A wire feeder on a welding robot carries the welding voltage in its metal foot, while the bracket under it must stay dead. This piece separates the two and holds the feeder. Measure from the common centre.

- Above: the feeder's foot, 69 × 112 mm, with M6 threads 10 mm deep at (±22.5, ±46).
- Below: the bracket, 2.5 mm sheet, with 6.6 mm holes at (±22.5, ±22), reached from underneath.
- Weight on it: 100 N, shaken by the arm's motion.
- Voltage: up to 36 V, with metal dust about.
- The feeder is screwed on before it goes onto the bracket.
- 600 a year.

A single fastener through both metals would defeat the purpose, so foot and bracket each get four screws of their own, 24 mm apart. That calls for a block thick enough to hide one set and hold the threads of the other. Phenolic laminate does both, and a sawn piece of 20 mm strip, drilled and counterbored from one side, needs no tooling.

The feeder's screws come from below through 13 mm counterbores, 13.5 mm deep. They clamp 6.5 mm of laminate, and an M6 × 16 with its washer gets nearly 8 mm of thread in the foot. The heads end 5.9 mm above the bracket.

The bracket's screws go into M6 threads 12 mm deep. With M6 × 12 screws through the sheet, their tips stay 10.5 mm below the live foot. The pad is 69 × 112 mm, the same as the foot, so it supports all of it.

The part in build123d (millimetres):

```python
"""Feeder pad.

Y points up: the foot lies on the face Y = 10, the bracket on Y = -10. Z runs along the 112 mm from one end, so the common centre is at X = 0, Z = 56.
The lists of holes count X from a point on the robot's arm, where the pad's centre is at FOOT_X.
"""

import math
from typing import NamedTuple
from build123d import *

LEAD = 0.5  # lead-in chamfer, and the break on milled edges that a hand meets
SAW_BREAK = 0.3
REAM_STOCK, REAM_LEAD = 0.2, 0.6  # the drill before a reamer is so much smaller, and goes so much deeper
PITCHES = {3: 0.5, 4: 0.7, 5: 0.8, 6: 1, 8: 1.25, 10: 1.5, 12: 1.75, 16: 2}
CLEAR = {3: 3.4, 4: 4.5, 5: 5.5, 6: 6.6, 8: 9, 10: 11, 16: 18}
FOOT_WASHER = (6.4, 12, 1.6)
FEEDER_FOOT, FEEDER_PAD_HOLES = ([(x, s * z) for x in (-65, -20) for s in (-1, 1)] for z in (46, 22))
FOOT_X, FOOT_L, FOOT_W, FOOT_PAD_T, FOOT_SINK = -42.5, 69, 112, 20, 13.5  # the phenolic pad under the feeder's foot; no screw passes right through it
WAYS = {"+Z": ((1, 0, 0), (0, 0, 1)), "-Z": ((1, 0, 0), (0, 0, -1)), "+X": ((0, 1, 0), (1, 0, 0)),
        "-X": ((0, 1, 0), (-1, 0, 0)), "+Y": ((1, 0, 0), (0, 1, 0)), "-Y": ((1, 0, 0), (0, -1, 0))}


def at(x=0, y=0, z=0, way="+Z"):
    """A place on a face that looks along way."""
    return Location(Plane((x, y, z), *WAYS[way]))


def tangents(circles, grow=0):
    """For each circle (x, y, r) of an anticlockwise outline: where the outline meets it, its middle, and where it leaves. r < 0 is a hollow corner."""
    circles = [(x, y, r + grow) for x, y, r in circles]
    normals = [math.atan2(b[1] - a[1], b[0] - a[0]) - math.acos((a[2] - b[2]) / math.dist(a[:2], b[:2])) for a, b in zip(circles, circles[1:] + circles[:1])]
    arcs = []
    for (x, y, r), before, after in zip(circles, normals[-1:] + normals, normals):
        turn = (after - before) % math.tau - (math.tau if r < 0 else 0)
        arcs.append([(x + r * math.cos(a), y + r * math.sin(a)) for a in (before, before + turn / 2, after)])
    return arcs


def outline(circles, grow=0, z=0):
    """The arcs and tangents round those circles, at height z."""
    arcs = [[(*p, z) for p in arc] for arc in tangents(circles, grow)]
    return Wire([e for arc, onward in zip(arcs, arcs[1:] + arcs[:1]) for e in (Edge.make_three_point_arc(*arc), Edge.make_line(arc[2], onward[0]))])


def oblong(x0, x1, y0, y1, r):
    return [(x0 + r, y0 + r, r), (x1 - r, y0 + r, r), (x1 - r, y1 - r, r), (x0 + r, y1 - r, r)]


def centred(length, width, r):
    return oblong(-length / 2, length / 2, -width / 2, width / 2, r)


def prism(circles, z0, z1, grow=0):
    return Solid.extrude(Face(outline(circles, grow, z0)), (0, 0, z1 - z0))


def revolved(points):
    """A solid round Z from (r, z) or (r, z, corner radius)."""
    face = Face(Wire.make_polygon([(p[0], 0, p[1]) for p in points]))
    for r, z, radius in (p for p in points if len(p) == 3):
        face = face.fillet_2d(radius, [min(face.vertices(), key=lambda v: math.hypot(v.X - r, v.Z - z))])
    return Solid.revolve(face, 360, Axis.Z)


def rod(r, z0, z1):
    return Solid.make_cylinder(r, z1 - z0, Plane((0, 0, z0)))


def brick(x0, x1, y0, y1, z0, z1):
    return Solid.make_box(x1 - x0, y1 - y0, z1 - z0, Plane((x0, y0, z0)))


class Cut(NamedTuple):
    """A machined feature. Its place lies on the finished face, with Z out of the metal."""
    kind: str
    place: Location
    d: float
    depth: float = 0
    inner: float = 0  # what is cast or cut open already, the spigot that stays, or the radius of a rim's corners
    over: float = 0  # metal that may stand above the place
    width: float = 0
    through: bool = False
    pitch: float = 0  # of a thread that isn't coarse
    lead: float = LEAD


def drilled(places, d, depth, over=0):
    return [Cut("hole", p, d, depth, over=over) for p in places]


def tapped(places, size, depth, through=False, pitch=0):
    return [Cut("thread", p, size, depth, through=through, pitch=pitch) for p in places]


def tap_drill(cut):
    """Diameter and depth of the hole under a thread."""
    pitch = cut.pitch or PITCHES[cut.d]
    return round(cut.d - pitch + 0.001, 1), cut.depth + (2 * pitch + 0.5 if cut.through else 2.5 * pitch), pitch


def removed(cuts):
    """The metal that these features take away."""
    solids = []
    for c in cuts:
        r, top, point = c.d / 2, c.over + 0.01, math.tan(math.radians(20))
        if c.kind == "face":
            tool = prism(oblong(-r, r, -c.width / 2, c.width / 2, 10), 0, c.over) if c.width else revolved(tube(c.inner, c.d, 0, c.over))
        elif c.kind == "seat":
            tool = revolved([(0, 0), (r + c.lead, 0), (r, -c.lead), (r, -c.depth), (0, -c.depth)])
        elif c.kind == "mouth":
            tool = revolved([(0, 0), (r + c.lead, 0), (r - c.lead, -2 * c.lead), (0, -2 * c.lead)])
        elif c.kind == "rim" and c.width:
            edge = centred(c.d, c.width, c.inner)
            tool = prism(edge, -c.depth, c.lead, c.depth) - Solid.make_loft([outline(edge, -c.lead - z, z) for z in (-2 * c.depth, 2 * c.lead)], ruled=True)
        elif c.kind == "rim":
            tool = revolved([(r - 2 * c.lead, c.lead), (r - c.lead + c.depth, -c.depth), (r + 2 * c.depth, c.lead)])
        elif c.kind == "groove":
            tool = revolved(tube(c.inner, c.d + 1, -c.depth, 0))
        elif c.kind == "spigot":
            tool = revolved([(c.inner / 2 - LEAD, 0), (r, 0), (r, -c.depth), (c.inner / 2, -c.depth), (c.inner / 2, -LEAD)])
        elif c.kind in ("pocket", "counterbore"):
            tool = rod(r, -c.depth, top)
        elif c.kind == "flat":
            tool = brick(-r, r, -c.width / 2, c.width / 2, 0, c.over)
        elif c.kind == "slot":
            tool = prism([(x, 0, c.width / 2) for x in (-r, r)], 0, c.over)
        elif c.kind == "thread":
            d, deep, _ = tap_drill(c)
            full = deep - 0.5 if c.through else c.depth
            tool = revolved([(0, top), (r, top), (r, -full), (d / 2, -full), (d / 2, -deep), (0, -deep - d / 2 * point)])
        elif c.kind == "reamed":
            pilot, deep = r - REAM_STOCK / 2, c.depth + REAM_LEAD
            tool = revolved([(0, top), (r, top), (r, -c.depth), (pilot, -deep), (0, -deep - pilot * point)])
        else:
            tool = revolved([(0, top), (r, top), (r, -c.depth), (0, -c.depth - r * point)])
        solids.append(c.place * tool)
    return solids


def apart(a, b):
    return any(p > q + 0.1 for p, q in (*zip(a.min, b.max), *zip(b.min, a.max)))


def machine(cuts):
    """Takes the features off the part that is being built; those that lie apart go in one pass."""
    passes = []
    for tool in removed(cuts):
        box = tool.bounding_box(optimal=False)
        free = next((p for p in passes if all(apart(box, other) for _, other in p)), None)
        passes.append([(tool, box)]) if free is None else free.append((tool, box))
    for tools in passes:
        add([tool for tool, _ in tools], mode=Mode.SUBTRACT, clean=False)


def tube(bore, outside, z0, z1):
    return [(bore / 2, z0), (outside / 2, z0), (outside / 2, z1), (bore / 2, z1)]


def feeder_pad_cuts():
    under = lambda holes: [at(x - FOOT_X, -FOOT_PAD_T / 2, z + FOOT_W / 2, "-Y") for x, z in holes]
    return [*(Cut("counterbore", p, FOOT_WASHER[1] + 1, FOOT_SINK) for p in under(FEEDER_FOOT)), *drilled(under(FEEDER_FOOT), CLEAR[6], FOOT_PAD_T + 1), *tapped(under(FEEDER_PAD_HOLES), 6, 12)]


width = FOOT_L
height = FOOT_PAD_T
length = FOOT_W
wall = 0
cuts = feeder_pad_cuts()

with BuildPart() as part:
    with BuildSketch():
        if wall:
            RectangleRounded(width, height, 2 * wall)
            RectangleRounded(width - 2 * wall, height - 2 * wall, wall, mode=Mode.SUBTRACT)
        else:
            Rectangle(width, height)
    extrude(amount=length)
    if wall:
        chamfer(part.edges().filter_by(Axis.Z, reverse=True), SAW_BREAK)
    machine(cuts)

result = part.part
```
